A cast hood covers a motor on a robot's turret, and its lower edge needs a seal. Seen from above, with the turning axis as origin and y forward:

- The hood's edge is a U, open to the front, and ends at y = −1.2. Its sides, drawn on to y = 0, stand 84 mm either side of the middle there and close in by 1.5° each toward the rear.
- The rear is an arc of radius 140 about the origin, with outside corners of 26.
- The wall is 5 mm thick. It stands 2 mm above a milled floor.
- In front, an upright rubber gasket 1.5 mm thick covers the joint from y = 0 backward. The hood squeezes it to 1.2 mm.

The hood slides on from behind and is held by screws at its front only. Air inside is about 2 mbar above the booth. Paint mist outside. 300 pieces a year.

No screw presses the hood downward, so the seal must close the 2 mm gap with very little force. Solid rubber would push the hood up against its screws. Closed-cell foam, 3 mm thick and squeezed by a third, fills the gap and still holds 2 mbar.

The strip follows the hood's outer outline and is 7 mm wide: the 5 mm wall plus 2 mm inside, so the edge stays on foam if the hood lands slightly off. Its two ends stop at y = −1.5, where they butt against the upright gasket as it lies before it is squeezed. Squeezing the gasket can open a few tenths of a millimetre there, so this corner must be checked for leaks.

It is cut flat from sheet in one piece. A U has no joint at the rear, where paint mist would find it, and it is stuck to the floor before the hood goes on.

The foam is bought with an adhesive back, and the floor is wiped free of oil before the strip goes on. The strip stands 1 mm higher than the gap: if it lay loose, a hood slid on at its final height would drag it out of place. So the hood goes on held 2 mm high, which clears the foam by 1 mm, and is pressed down and held there until its screws are tight: in loose screws the foam would lift it again by their play.

The model, in FreeCAD:

```python
"""Hood seal."""

import math
import FreeCAD as App
import Part
from FreeCAD import Vector

DRAFT = 1.5
GASKET_SHEET = 1.5
FOAM_SHEET = 3
TOWER_W = 168
HOOD_D, HOOD_WALL, HOOD_CORNER = 280, 5, 26


def hood_plan(by, front):
    draft = math.radians(DRAFT)
    half, fall = TOWER_W / 2 - by, math.tan(draft)
    radius, corner = HOOD_D / 2 - by, HOOD_CORNER - by

    # The corner's arc touches the drafted side and the round back
    reach = radius - corner
    angle = -draft - math.acos((half * math.cos(draft) - corner) / reach)
    centre = Vector(reach * math.cos(angle), reach * math.sin(angle), 0)
    right = [Vector(half + front * fall, front, 0)]
    for a in (-draft, (angle - draft) / 2, angle):
        right.append(centre + Vector(corner * math.cos(a), corner * math.sin(a), 0))
    left = [Vector(-p.x, p.y, 0) for p in right]

    edges = [
        Part.LineSegment(left[0], left[1]).toShape(),
        Part.Arc(left[1], left[2], left[3]).toShape(),
        Part.Arc(left[3], Vector(0, -radius, 0), right[3]).toShape(),
        Part.Arc(right[3], right[2], right[1]).toShape(),
        Part.LineSegment(right[1], right[0]).toShape(),
        Part.LineSegment(right[0], left[0]).toShape(),
    ]
    return Part.Face(Part.Wire(edges))


def hood_seal_blank():
    return hood_plan(0, -GASKET_SHEET).cut(hood_plan(HOOD_WALL + 2, 0))


blank = hood_seal_blank()
thickness = FOAM_SHEET  # its adhesive back is z = 0, on the floor

result = blank.extrude(Vector(0, 0, thickness))
Part.show(result)
```
